A toy robot's arms are swung by a steel link inside its body. Design the piece that turns the link's push into the arm's swing. One design must fit both shoulders: 200,000 a year.

Datum: the shoulder's axis, z outward from the body's middle.

- The body's ABS wall, z = 38.2 to 40, has a 10.2 mm hole that opens in halves. A fixed ABS tube ends at z = 35.6, with a bore of 4.35 mm at its mouth that narrows to 4.15 mm at z = 26.
- The link is 1.0 mm thick, from z = 33 to 34, with a 3.15 mm eye 10.3 mm from the axis. A capped push-on retainer for 2 mm studs, 2.4 mm deep inside and 2.65 mm high, secures it.
- The arm has a 5.6 mm hole and stands on this part at z = 41. Its spring presses with 15 N against a washer at z = 49.2, held by a 2.6 x 10 mm tapping screw.

The arm slips at 26 N·mm. Children pull it outward with 90 N.

The piece turns in ABS, carries a slipping arm and holds a screw. Acetal slides dry on both and grips a thread, so one moulding does all three jobs.

A flange 21 mm across and 1.8 mm thick lies behind the body's wall and takes the 90 N pull. Outward follow a 10 mm journal through the wall and a 5.2 mm spigot with a 2.15 mm pilot for the screw. Inward, a 4 mm pivot enters the tube to z = 26. The bearings are then 13 mm apart, and with about 0.15 mm of play at each the crank tilts under 1°.

The link's post has a shoulder at z = 34.1, a 3 mm pin 1.2 mm long and a 2 mm stud, so the link keeps 0.1 mm of play on each side. At slip the link pulls with only 26/10.3 = 2.5 N.

The post stands on the flange's middle line, so the same piece turned round fits the other shoulder. The pivot has a 1.5 mm core hole.

CAD program (build123d, mm):

```python
"""Shoulder crank. Its pin lies on the middle line, so that one piece serves both arms."""

from math import hypot, radians, tan
from build123d import *

RIB_DRAFT = 0.6
WALL = 1.6
PLAY = 0.2  # running clearance of moulded parts
FLOAT = 0.1  # end play on each side of a leg or link
ROD_D, ROD_CHAMFER = 2.0, 0.3
SCREW_PILOT = 2.15
ARM_LEVER = (5, -9)
RETAINER_H = 2.4
LEVER_D = 4.6
LINK_T = 1.0
ARM_LINK_W = 6.4
ARM_LINK_Z = 33
LINK_PIN_D = 3
LINK_PIN_Z = (ARM_LINK_Z - FLOAT, ARM_LINK_Z + LINK_T + FLOAT)  # the link lies between a shoulder and a retainer at both ends
ARM_IN = 41
JOURNAL_D, SHOULDER_FLANGE_D, SHOULDER_FLANGE_Z = 10, 21, (35.8, 37.6)
PIVOT_D = 4
PIVOT_CORE = 1.5
PIVOT_END = 26
SPIGOT_D = 5.4
ARM_PAD_Z = 43.4
ARM_SPRING_L = 5.8
SPIGOT_END = ARM_PAD_Z + ARM_SPRING_L


def post(at, z0, z1, d, draft=RIB_DRAFT):
    """A round boss or core pin from its root at z0 to its tip at z1, where it is d across."""
    plane, high = Plane((*at, z0), x_dir=(1, 0, 0), z_dir=(0, 0, z1 - z0)), abs(z1 - z0)
    return Solid.make_cone(d / 2 + high * tan(radians(draft)), d / 2, high, plane) if draft else Solid.make_cylinder(d / 2, high, plane)


def bore(at, z0, z1, d):
    return post(at, z0, z1, d, 0)


def pin_hole(at, mouth, floor, d):
    """What a tapered core pin forms: a hole that is d across at its mouth."""
    return post(at, mouth, floor, d - 2 * abs(floor - mouth) * tan(radians(RIB_DRAFT)))


def lead_in(at, z, way, d, size=0.3):
    """The chamfer at the mouth of a hole that runs from z along way."""
    return post(at, z - way * 0.1, z + way * size, d - 0.02, 45)


def link_pin(at, root, shoulder, neck, d):
    """A post with a shoulder for the arm link, the pin that the link turns on, and a stud for its retainer."""
    end = neck + (RETAINER_H if neck > shoulder else -RETAINER_H)
    with BuildPart() as pin:
        add([post(at, root, shoulder, d), bore(at, shoulder, neck, LINK_PIN_D), bore(at, neck, end, ROD_D)])
        chamfer(pin.edges().sort_by_distance((*at, end))[0], ROD_CHAMFER)
    return pin.part


(back, front), pin_at = SHOULDER_FLANGE_Z, (0, -hypot(*ARM_LEVER))
with BuildPart() as crank:
    with BuildSketch(Plane.XY.offset(back)):
        Circle(SHOULDER_FLANGE_D / 2)
        with Locations(pin_at):
            Circle(ARM_LINK_W / 2)
    extrude(amount=front - back)
    add([post((0, 0), front, ARM_IN, JOURNAL_D), post((0, 0), ARM_IN, SPIGOT_END, SPIGOT_D - PLAY), post((0, 0), back, PIVOT_END, PIVOT_D)])
    chamfer(crank.edges().sort_by(Axis.Z)[0], ROD_CHAMFER)
    add(link_pin(pin_at, back, *LINK_PIN_Z[::-1], LEVER_D))
    add(pin_hole((0, 0), PIVOT_END, back - WALL, PIVOT_CORE), mode=Mode.SUBTRACT)
    add([pin_hole((0, 0), SPIGOT_END, back, SCREW_PILOT), lead_in((0, 0), SPIGOT_END, -1, SCREW_PILOT)], mode=Mode.SUBTRACT)

result = crank.part
```
